- Fixes a swaying antenna to the top of a tin can head and lets its lamp lead through.
- Datum: upper face of the can's top, on its axis. The sheet is 0.25 mm thick and flat here, with an 8.2 mm hole and free space beneath.
- Above: a coil spring of 6.1 mm inside diameter and 3 mm pitch stands on this part. Several of its turns must be held.
- Through the middle: a pair of leads in a sleeve of 3.9 mm outside diameter.
- Load: 45 N·mm in any direction when the antenna is pushed over by 30°.
- Visible, bright, touched by children.
- Yearly need: one.

The stud clamps thin sheet, carries a spring and is hollow, all about one axis. Aluminium 6061-T6 turned from bar suits that, and polishing makes it bright without plating. Free-cutting brass is easier to turn, but it holds about 3% lead, and children touch the stud; nickel plating would cover the lead only until it wears. The antenna's 45 N·mm puts less than 3 MPa in the spigot, which aluminium bears easily.

Below the sheet, a neck 8 mm long has an M8 x 0.75 thread, which fits the 8.2 mm hole and takes a thin nut. The fine thread leaves more wall round the bore than a coarse one. A relief, 7 mm across and 1.5 mm long, lets the thread end before the flange, so the flange seats flat.

The flange is 11 mm across and 1.5 mm thick, wider than the hole, and the spring stands on it.

Above it a spigot, 6 mm across and 9 mm high, holds three turns of the spring with 0.05 mm of play all round, enough for glue. The 4 mm bore passes the sleeve and leaves a 1 mm wall in the spigot.

CAD program (build123d, mm):

```python
"""Antenna stud, turned from aluminium 6061-T6 and polished; no leaded brass, since children touch it."""

from build123d import *

NECK_D = 8
NECK_L = 8
NECK_RELIEF = (7, 1.5)
NECK_BORE = 4
STUD_FLANGE, STUD_SPIGOT = (11, 1.5), 9
TUBE_D = 6
NECK = [(NECK_BORE / 2, -NECK_L), (NECK_D / 2 - 0.5, -NECK_L), (NECK_D / 2, 0.5 - NECK_L), (NECK_D / 2, -NECK_RELIEF[1]), (NECK_RELIEF[0] / 2, -NECK_RELIEF[1]), (NECK_RELIEF[0] / 2, 0)]

r, top = TUBE_D / 2, STUD_FLANGE[1] + STUD_SPIGOT
with BuildPart() as part:
    with BuildSketch(Plane.XZ):
        Polygon(*NECK, (STUD_FLANGE[0] / 2, 0), (STUD_FLANGE[0] / 2, STUD_FLANGE[1]), (r, STUD_FLANGE[1]), (r, top - 0.5), (r - 0.5, top), (NECK_BORE / 2, top), align=None)
    revolve(axis=Axis.Z)

result = part.part
```
